When a robot is lifted, its sprung wheels drop until a cap on each guide rod lands on the fixed guide body, and this part softens that landing. The rod is 12 mm thick and leaves the body through a 13.5 mm hole in a flat top, 26 mm square; the cap is 22 mm across, waits 15 mm above that top in normal running, and must come to rest after about 10 mm. Each landing brings some 0.5 J, then a steady 40 N, indoors and dry. The yearly need is 2,000.

A gap of 15 mm and a drop of 10 leave 5 mm for the cushion, so a plain ring cut from 5 mm rubber sheet is enough. It is bonded to the guide body.

The ring matches the cap at 22 mm outside, so nearly all of it is pressed. Its 13.5 mm bore follows the hole below and, unpressed, lies 0.75 mm clear of the sliding rod.

That leaves 237 mm² of rubber. At rest, 40 N is only 0.17 MPa, and the ring settles by about 0.2 mm. With a rubber of about 3 MPa modulus, the 0.5 J landing should squeeze it by roughly 2.3 mm and peak near 440 N; that estimate is to be tested. Squeezed by nearly half its height, the ring also bulges inward and can touch the rod for a moment, so the test must also look for rubbing there. Metal on metal would give a hard knock instead.

The model, in CadQuery:

```python
"""Droop pad."""

import cadquery as cq

CAP_D = 22
BUSH_EYE = 13.5
STOP_T = 5

outside = CAP_D
bore = BUSH_EYE
length = STOP_T

result = cq.Workplane("XY").circle(outside / 2).circle(bore / 2).extrude(length)
```
